A link in a robot's levelling linkage pivots well clear of the steel lever that carries it. This pin bridges the distance.

Datum: the lever's face.
- The lever is 20 mm thick and has a 15 mm hole.
- The link occupies 29 to 49 mm. It has two 6002 bearings (bore 15, width 9 mm, inner rings 20.4 mm across) with a 1.3 mm shim between; the first ring starts at 29.7 mm.
- Both inner rings must be clamped, and the outer rings must turn freely.
- Caps with M6 screws close both ends: one on the bearings, one on the lever's far face.
- The link's force is up to 0.6 kN across the pin, reversing.
- The bearings must come off with hand tools.

30 a year, dry hall.

Bending at the lever's face governs: 0.6 kN x 39 mm = 23 N m. There the pin is 15 mm across with an M6 thread inside, about 0.32 cm³, which gives 73 MPa. C45 carries that easily, and the real stress is lower because a 26 mm collar is pulled flat against the lever and shares the moment.

The collar runs for 28.5 mm and stops 0.5 mm short of the link. From there a 20 mm shoulder reaches to 29.7 mm and touches only the inner ring.

The bearing journal is 0.03 mm under 15 mm, so rings slide off by hand. It ends at 48.7 mm, 0.3 mm before the last ring's face, so the cap clamps the rings and not the pin. The spigot is 14.5 mm long for the same reason: it stays inside the 20 mm lever.

The pin is turned from bar in two collet set-ups, drilled through, tapped M6 at both ends and blackened.

CAD program (build123d, mm):

```python
"""Long pin."""

import math
from build123d import *

G18 = 9.728  # ISO 228 G1/8
CORE = {3: 2.5, 4: 3.3, 5: 4.2, 6: 5, 8: 6.8, 10: 8.5, 12: 10.2, 16: 14, G18: 8.8}
LEAD = 0.5  # lead-in chamfer of seats and spigots
SLIP = 0.03  # comes off a shaft that is pushed in by hand
BEARINGS = {"6002": (15, 32, 9, 20.4), "6004": (20, 42, 12, 27), "6203": (17, 40, 12, 24.4), "3004": (20, 42, 16, 27)}  # ISO 15: bore, outside, width, inner ring
ARM_T = 20
ARM_IN = 128
ARM_GAP = 8
SHIM = 1
ARM_OUT, FORE_OUT = ARM_IN + ARM_T, ARM_IN - SHIM
SIDE_IN = ARM_OUT + ARM_GAP
PIN_D = 15
PIN_SPIGOT = 14.5
CAP_D = 26
PIN_THREAD = 15
GROOVE_W = 1.3
SEAT_START = ARM_T - 2 * BEARINGS["6002"][2] - GROOVE_W  # from a link's face to its first bearing
PX = (1, 0, 0)
PY = (0, 1, 0)
DOWN = (0, 0, -1)


def facing(point, way, x=None):
    """A place at point whose Z looks along way."""
    return Plane(origin=point, z_dir=way, x_dir=x or (PY if abs(way[0]) > 0.9 else PX)).location


def outline(corners):
    """A face through corners (x, y); a third number rounds that corner, or chamfers it if negative."""
    spots, runs = [Vector(c[0], c[1]) for c in corners], []
    for k, (p, c) in enumerate(zip(spots, corners)):
        u, v, size = (spots[k - 1] - p).normalized(), (spots[(k + 1) % len(spots)] - p).normalized(), c[2] if len(c) > 2 else 0
        half = math.radians(u.get_angle(v)) / 2
        back = size / math.tan(half) if size > 0 else -size
        runs.append((p + u * back, p + (u + v).normalized() * (size / math.sin(half) - size), p + v * back, size))
    edges = []
    for (a, middle, b, size), following in zip(runs, runs[1:] + runs[:1]):
        if size:
            edges.append(Edge.make_three_point_arc(a, middle, b) if size > 0 else Edge.make_line(a, b))
        if (following[0] - b).length > 1e-6:
            edges.append(Edge.make_line(b, following[0]))
    face = Face(Wire(edges))
    return face if face.normal_at().Z > 0 else -face


def turned(corners, mode=Mode.ADD):
    """Revolves the profile (r, z) about Z, at each of the current places."""
    add(Solid.revolve(outline(corners).moved(Plane.XZ.location), 360, Axis.Z), mode=mode)


def hole(d, depth, lead=0):
    mouth = [(d / 2 + lead, 0), (d / 2, -lead)] if lead else [(d / 2, 0)]
    turned([(0, 0), *mouth, (d / 2, -depth), (0, -depth)], Mode.SUBTRACT)


gap = SIDE_IN - FORE_OUT

r, end = (PIN_D - SLIP) / 2, gap + ARM_T - 0.3
collar = [(CAP_D / 2, 0, -0.3), (CAP_D / 2, gap - 0.5, -0.3), (10, gap - 0.5)] if gap > SHIM else [(10, 0)]
with BuildPart() as pin:
    turned([(CORE[6] / 2, -PIN_SPIGOT), (r, -PIN_SPIGOT, -LEAD), (r, 0), *collar, (10, gap + SEAT_START), (r, gap + SEAT_START), (r, end, -LEAD), (CORE[6] / 2, end)])
    with Locations((0, 0, end), facing((0, 0, -PIN_SPIGOT), DOWN)):
        hole(6, PIN_THREAD)

result = pin.part
```
